Shut in a vehicle's motor controller against rain; 150 a year.

The board is 114 × 200 × 1.6, 2.5 above a flat heat sink 124 wide. From its middle, M3 screws, each with a nylon washer under its head, go down into the sink at (±52, ±94) and at -3 and 52 across, 15 and 67 along; they also clamp the board, onto a 2.5 mm spacer at each screw. A foam gasket on the sink, 3 thick, is to be pressed to 2.

Six power terminals with 14 mm necks stand at (46, 80), (46, 54), (46, 28), (46, 2), (46, -24) and (-45, 79). Their shoulders are 16.4 above the board, each with a 2 mm O-ring. A plug socket, 64 × 22, stands at (6, -82); its flange, 77 × 32, carries a seal whose top is 18 above the board when pressed. Cable lugs start at 28.

This is a box with many openings and posts, and 150 a year won't pay for a mould. It is printed in PA12 powder, roof down, and painted to seal the pores.

The inside is 117 × 203, 1.5 mm clear round the board. Walls and roof are 3 mm, which makes 123 wide, within the sink. The rim stops 2 mm above the sink and so sets the gasket's squeeze.

The roof's underside lies 18 above the board. It presses the seal on the socket's flange, and leaves 1.6 mm over each terminal's shoulder, so every O-ring is pressed by a fifth. Its top is at 21, 7 below the cable lugs.

Eight pillars, 7.4 across with 3.4 holes, reach from roof to board. One set of screws thus clamps hood and board without bending the roof. Rain could follow the screws down to the board, so the nylon washers under their heads must close the holes. The necks pass 14.6 holes, the socket a 65 × 23 opening.

The model, in CadQuery:

```python
"""Controller hood. Shuts the board in: it presses its gasket onto the sink, and bears on an O-ring round each post and on the header's seal.
The origin is under the board's middle, on the sink's face; the board's top is at z = 4.1."""

import cadquery as cq

CLEAR = {3: 3.4, 4: 4.5, 5: 5.5, 6: 6.6, 8: 9, 10: 11, 12: 13}  # clearance holes
BOARD = (114, 200)
BOARD_T = 1.6
BOARD_SCREWS = [*((x, y) for x in (-52, 52) for y in (-94, 94)), *((x, y) for x in (-3, 52) for y in (15, 67))]  # the inner four also press the board, under its power transistors, onto a soft heat pad on the sink
BOARD_GAP = 2.5
POSTS = {"left A": (46, 80), "left B": (46, 54), "right A": (46, 28), "right B": (46, 2), "plus": (46, -24), "minus": (-45, 79)}
POST_NECK = 14
HEADER_AT = (6, -82)
HEADER = (64, 22)
HOOD_ROOM, HOOD_WALL, HOOD_PLAY, HOOD_GASKET = 18, 3, 1.5, (3, 2)  # the gasket free and squeezed
HOOD_H, HOOD_INSIDE = BOARD_GAP + BOARD_T + HOOD_ROOM + HOOD_WALL, [size + 2 * HOOD_PLAY for size in BOARD]


def rounded_box(length, width, height, radius, at):
    """A box with rounded upright edges, standing on the point at."""
    return (
        cq.Workplane("XY", origin=at)
        .box(length, width, height, centered=(True, True, False))
        .edges("|Z")
        .fillet(radius)
    )


inside = rounded_box(*HOOD_INSIDE, HOOD_H - HOOD_WALL, 4, (0, 0, 0))
header = rounded_box(HEADER[0] + 1, HEADER[1] + 1, HOOD_ROOM + HOOD_WALL, 4.5, (*HEADER_AT, BOARD_GAP + BOARD_T))
bosses = (
    cq.Workplane("XY", origin=(0, 0, BOARD_GAP + BOARD_T))
    .pushPoints(BOARD_SCREWS)
    .circle(3.7)
    .extrude(HOOD_ROOM)
)

hood = (
    rounded_box(*(size + 2 * HOOD_WALL for size in HOOD_INSIDE), HOOD_H - HOOD_GASKET[1], 4 + HOOD_WALL, (0, 0, HOOD_GASKET[1]))
    .faces(">Z")
    .chamfer(1)
    .cut(inside)
    .union(bosses)
    .cut(header)
    .copyWorkplane(cq.Workplane("XY", origin=(0, 0, HOOD_H)))
    .pushPoints(BOARD_SCREWS)
    .hole(CLEAR[3])
    .copyWorkplane(cq.Workplane("XY", origin=(0, 0, HOOD_H)))
    .pushPoints(list(POSTS.values()))
    .hole(POST_NECK + 2 * 0.3)
)

result = hood
```
